The vacuum bottle of a 12 kV interrupter has an insulating wall, made of two equal tubes end to end with a metal ring between them. Design the tube.

- Two tubes and the 1 mm ring together span 129 mm between the rims of two steel end cups.
- Each cup's rim is 1 mm thick and 83 mm across outside. It is brazed edge-on to the tube's end, and needs at least 1.5 mm of free face on both sides.
- The ring is brazed flat to the other end.
- A metal vapour shield inside is 73 mm across at its widest and must not touch the wall.
- Four posts outside leave a clear circle of 96 mm.
- 42 kV for a minute and 75 kV impulse along the bottle, in dry air.
- Vacuum inside for life, atmosphere outside. The contacts' force doesn't pass through the tube.
- Each breaker has three bottles: 3,600 tubes a year.

The tube must insulate, hold a vacuum for decades and survive brazing. Alumina does all three. It is pressed isostatically and fired, then the ends are ground flat and metallised so that braze will wet them. The outside is glazed, so dirt doesn't cling to it.

It is 64 mm long, with two plain, equal ends. One piece therefore serves both halves of the bottle, either way round.

The bore is 76 mm, 1.5 mm clear of the shield all round. The outside is 88 mm, 4 mm clear of the posts. That makes a 6 mm wall, with its middle at Ø82, exactly under the middle of the cup's rim. Inside the 0.5 mm outer chamfer, the rim has 2.5 mm of free face within it and 2 mm outside.

Air pressure is a small load: 0.1 × 44 / 6 = 0.7 MPa, in compression, which suits a ceramic. Along the bottle, the impulse is spread over 128 mm of ceramic: 75 / 128 = 0.6 kV/mm.

The part in CadQuery (millimetres):

```python
"""Envelope."""

import cadquery as cq

ENVELOPE_D, ENVELOPE_BORE, ENVELOPE_L = 88, 76, 64
edge = 0.5

envelope = (
    cq.Workplane("XY")
    .circle(ENVELOPE_D / 2)
    .extrude(ENVELOPE_L)
    .edges("%CIRCLE")
    .chamfer(edge)
    .faces(">Z")
    .workplane()
    .hole(ENVELOPE_BORE)
)

result = envelope
```
